- Turns a reducer's output into the push that raises a 40 kg scissor lift.
- Datum: the output axis and the flange's face. Angles run anticlockwise, seen from outside.
- Flange: 68 mm across, with a 20 mm pilot 6 high, six M6 threads on a 50 mm circle (the first 30 degrees from the arm), and a 6 mm dowel hole 25 mm out, opposite the arm.
- A link's pin with an 18.04 mm seat sits 56 mm from the axis. The link pushes with up to 3.2 kN, and its inner face runs 17.2 mm from the flange.
- The arm works from 299.2 degrees (lift down) through 180 to 167.7 (lift up).
- A fixed pin, 14 mm thick, stands 62 mm out at 326.6 degrees. The crank must meet it 1.5 degrees past each end, with the drive's full 244 Nm.
- 1,500 a year.

One fixed pin has to stop the crank in both directions, so the crank needs two flanks. The arm's flank meets the pin below the range. A narrower heel, 169 degrees round from the arm, meets it above. The pin touches 46.5 mm along either flank, so the stop takes 244 / 0.0465 = 5.2 kN. The heel widens from an 8 mm tip into the 68 mm hub, which gives it depth where it bends.

The outline is flat, so it is laser cut from thicker S355 plate and faced on both sides to 16 mm. That leaves 1.2 mm to the link. The screw heads must not stand in that gap, so they sit in counterbores 6.5 mm deep.

Pilot, pin seat, dowel hole and screw holes are made in one set-up, which keeps the 56 mm throw true. The arm's end is 38 mm across and leaves 10 mm of steel round the pressed pin. The dowel is pressed into the crank and backs up the screws' grip at full torque.

The model, in FreeCAD:

```python
"""Crank."""

import math
import FreeCAD as App
import Part
from FreeCAD import Vector

ARM, PIVOT_Y, PIVOT_Z = 410, -212, 122
LOWEST = 295
HIGHEST = 700
PIN_DROP, PLATE_T, MAT_T = 16, 6, 1
GRIP = 0.04
DRIVE_AT = 140  # the drive rod, along the lower inner frame
CRANK_Y, CRANK_Z, THROW, LINK_L = 88, 148, 56, 203
CRANK_X = (72, 88)
CRANK_HUB_D, CRANK_NOSE_D, CRANK_PCD, CRANK_PILOT, CRANK_PIN_SEAT = 68, 38, 50, 20, 18
CRANK_DOWEL_D = 6
STOP_PIN_D = 14
STOP_PIN_R = 62
STOP_PAST = 1.5
HEEL_D, HEEL_R = 8, 56  # the tip of the crank's heel, which meets the pin at the top


def pose(height):
    """The crank's angle for a height of the plate."""
    rise = (height - MAT_T - PLATE_T - PIN_DROP - PIVOT_Z) / 2
    angle = math.asin(rise / ARM)
    rod = (PIVOT_Y + DRIVE_AT * math.cos(angle), PIVOT_Z + (ARM - DRIVE_AT) * math.sin(angle))
    reach = math.dist(rod, (CRANK_Y, CRANK_Z))
    crank = math.atan2(rod[1] - CRANK_Z, rod[0] - CRANK_Y) + math.acos((reach ** 2 + THROW ** 2 - LINK_L ** 2) / (2 * reach * THROW))
    return math.degrees(crank)


LOW = pose(LOWEST)
HIGH = pose(HIGHEST)
CLEAR = {3: 3.4, 4: 4.5, 5: 5.5, 6: 6.6, 8: 9}
UP, DOWN = Vector(0, 0, 1), Vector(0, 0, -1)


def circle(count, diameter, start=0):
    return [(diameter / 2 * math.cos(a), diameter / 2 * math.sin(a)) for a in (math.radians(start + 360 * k / count) for k in range(count))]


def bore(at, along, d, depth):
    """A cylinder that starts 0.5 outside the face."""
    return Part.makeCylinder(d / 2, depth + 0.5, at - along * 0.5, along)


def clearance(at, along, size, depth, counter):
    """A hole that a screw passes, counterbored (diameter, depth)."""
    return [bore(at, along, CLEAR[size], depth), bore(at, along, *counter)]


def lead_in(at, along, d):
    """A 45 degree countersink, 1 wider than the seat."""
    sink = d + 1
    return Part.makeCone(sink / 2, d / 4, sink / 2 - d / 4, at, along)


def reamed(at, along, d, depth):
    """An H7 seat with a lead-in."""
    return [bore(at, along, d, depth), lead_in(at, along, d)]


CRANK_T = CRANK_X[1] - CRANK_X[0]
CRANK_SCREWS = circle(6, CRANK_PCD, 30)
CRANK_DOWEL = (-CRANK_PCD / 2, 0)
CRANK_FLANK = math.degrees(math.acos((CRANK_HUB_D - CRANK_NOSE_D) / 2 / THROW))  # the way that its flank faces, from its arm
HEEL_FLANK = math.degrees(math.acos((CRANK_HUB_D - HEEL_D) / 2 / HEEL_R))  # the same for its heel
STOP_FLANK = math.degrees(math.acos((CRANK_HUB_D + STOP_PIN_D) / 2 / STOP_PIN_R))  # and for either flank as it meets the pin, from the pin
STOP_PIN_ANGLE = LOW + STOP_PAST + CRANK_FLANK - STOP_FLANK
HEEL_AT = circle(1, 2 * HEEL_R, STOP_PIN_ANGLE - STOP_FLANK + HEEL_FLANK - (HIGH - STOP_PAST))[0]

CRANK_DOWEL_SEAT = CRANK_DOWEL_D - GRIP
CRANK_LEAD_IN = lead_in(Vector(*CRANK_DOWEL, 0), UP, CRANK_DOWEL_SEAT)  # the dowel goes in from the inner face
CRANK_HOLES = []
for x, y in CRANK_SCREWS:
    CRANK_HOLES += clearance(Vector(x, y, CRANK_T), DOWN, 6, CRANK_T + 1, counter=(11, 6.5))
CRANK_HOLES += reamed(Vector(*CRANK_DOWEL, CRANK_T), DOWN, CRANK_DOWEL_SEAT, CRANK_T + 2)
CRANK_HOLES += reamed(Vector(0, 0, CRANK_T), DOWN, CRANK_PILOT, CRANK_T + 2)
CRANK_HOLES += reamed(Vector(THROW, 0, CRANK_T), DOWN, CRANK_PIN_SEAT, CRANK_T + 2)


def crank_plan():
    """An arm and a heel on one hub: each ends an overrun on the stop pin, which spares the frames."""
    def on(x, y, d, a):
        a = math.radians(a)
        return Vector(x + d / 2 * math.cos(a), y + d / 2 * math.sin(a), 0)

    hub, nose, heel = (0, 0, CRANK_HUB_D), (THROW, 0, CRANK_NOSE_D), (*HEEL_AT, HEEL_D)
    base = math.degrees(math.atan2(HEEL_AT[1], HEEL_AT[0])) % 360
    # each round with the angles where its arc starts and ends, counterclockwise
    rounds = [
        (nose, -CRANK_FLANK, CRANK_FLANK),
        (hub, CRANK_FLANK, base - HEEL_FLANK),
        (heel, base - HEEL_FLANK, base + HEEL_FLANK),
        (hub, base + HEEL_FLANK, 360 - CRANK_FLANK),
    ]
    arcs = [[on(*c, a) for a in (start, (start + end) / 2, end)] for c, start, end in rounds]
    edges = []
    for k, arc in enumerate(arcs):
        following = arcs[(k + 1) % len(arcs)]
        edges.append(Part.Arc(*arc).toShape())
        edges.append(Part.LineSegment(arc[2], following[0]).toShape())
    return Part.Face(Part.Wire(edges))


part = crank_plan().extrude(UP * CRANK_T)
for hole in [*CRANK_HOLES, CRANK_LEAD_IN]:
    part = part.cut(hole)

result = part
Part.show(result)
```
